Under each moving table of a glue robot lies a guide and belt that drips must not reach. This part roofs them over and stays still while a carriage straddles it.

Datum: v across from the rail's centreline, w up from the rail's seat.

- Between end plates 474 mm apart, which have 3.4 mm wide slots from v ±52.5 to ±55 at w 20.5.
- The carriage passes inside up to w 22 and v ±50.5. Its arms go out below w 11.5 and rise again outside v ±60. The table's underside is at w 34.
- A hand wiping off glue presses with 50 N at mid-length; the part must not touch the carriage then.
- It must come off for service without disturbing the drive.
- 600 are needed a year.

Only the ends can hold this cover, because the carriage's arms need both long sides free. It therefore spans 474 mm alone and needs depth at its edges.

I extrude it in 6063-T6: a 2 mm top, 118 mm wide, with skirts 5 mm thick down to w 12.5. That keeps 1 mm to the carriage's top, arms and cheeks. A round bead of 7.5 mm in each upper corner gives metal for an M3 thread in each end, which folded sheet would lack. At 600 a year the die is worth having.

The section's second moment is about 4,000 mm⁴. With 50 N at mid-span the cover sags 50 x 474³ / (48 x 69,000 x 4,000) = 0.4 mm. The thin top adds an estimated 0.2 mm of its own, still inside the 1 mm gap. The top is flat and free of screws, so it wipes clean.

CAD program (build123d, mm):

```python
"""Y cover."""

from build123d import *

PITCH = {3: 0.5, 4: 0.7, 5: 0.8, 8: 1.25}
Y_RAIL_Y = 23
Y_W = 118
Y_L = 480
Y_TOP = 25
Y_END_T = 3
Y_U = (Y_END_T - Y_RAIL_Y, Y_L - Y_END_T - Y_RAIL_Y)
Y_COVER_T = 2
Y_SKIRT_T = 5
Y_SKIRT_W = 12.5
Y_BEAD = 7.5
Y_BEAD_SCREW = (55, 20.5)
EAST = (1, 0, 0)
WEST = (-1, 0, 0)
BACK = (0, 1, 0)
UP = (0, 0, 1)
BELOW = (Align.CENTER, Align.CENTER, Align.MAX)


def facing(point, way=UP, across=None):
    """A place whose z points along way."""
    return Plane(point, across or (BACK if abs(way[0]) > 0.5 else EAST), way).location


def on(way, points):
    """Places on a face that looks along way."""
    return Locations(*[facing(point, way) for point in points])


def patch(x, y, mode=Mode.ADD, r=0):
    """A rectangle between two values of each coordinate."""
    with Locations((sum(x) / 2, sum(y) / 2)):
        size = abs(x[1] - x[0]), abs(y[1] - y[0])
        RectangleRounded(*size, r, mode=mode) if r else Rectangle(*size, mode=mode)


def drilled(d, depth):
    Cylinder(d / 2, depth, align=BELOW, mode=Mode.SUBTRACT)


def tapped(m, depth):
    """A blind thread, with its core hole three pitches deeper."""
    drilled(m, depth)
    drilled(m - PITCH[m], depth + 3 * PITCH[m])


def y_cover_section():
    with BuildSketch() as section:
        patch((-Y_W / 2, Y_W / 2), (Y_SKIRT_W, Y_TOP), r=0.8)
        patch((Y_SKIRT_T - Y_W / 2, Y_W / 2 - Y_SKIRT_T), (Y_SKIRT_W - 1, Y_TOP - Y_COVER_T), Mode.SUBTRACT)
        with Locations(*[(k * Y_BEAD_SCREW[0], Y_BEAD_SCREW[1]) for k in (-1, 1)]):
            Circle(Y_BEAD / 2)
    return section.sketch


with BuildPart() as cover:
    extrude(Plane.YZ.offset(Y_U[0]) * y_cover_section(), Y_U[1] - Y_U[0])
    for u, way in zip(Y_U, (WEST, EAST)):
        with on(way, [(u, k * Y_BEAD_SCREW[0], Y_BEAD_SCREW[1]) for k in (-1, 1)]):
            tapped(3, 7)

result = cover.part
```
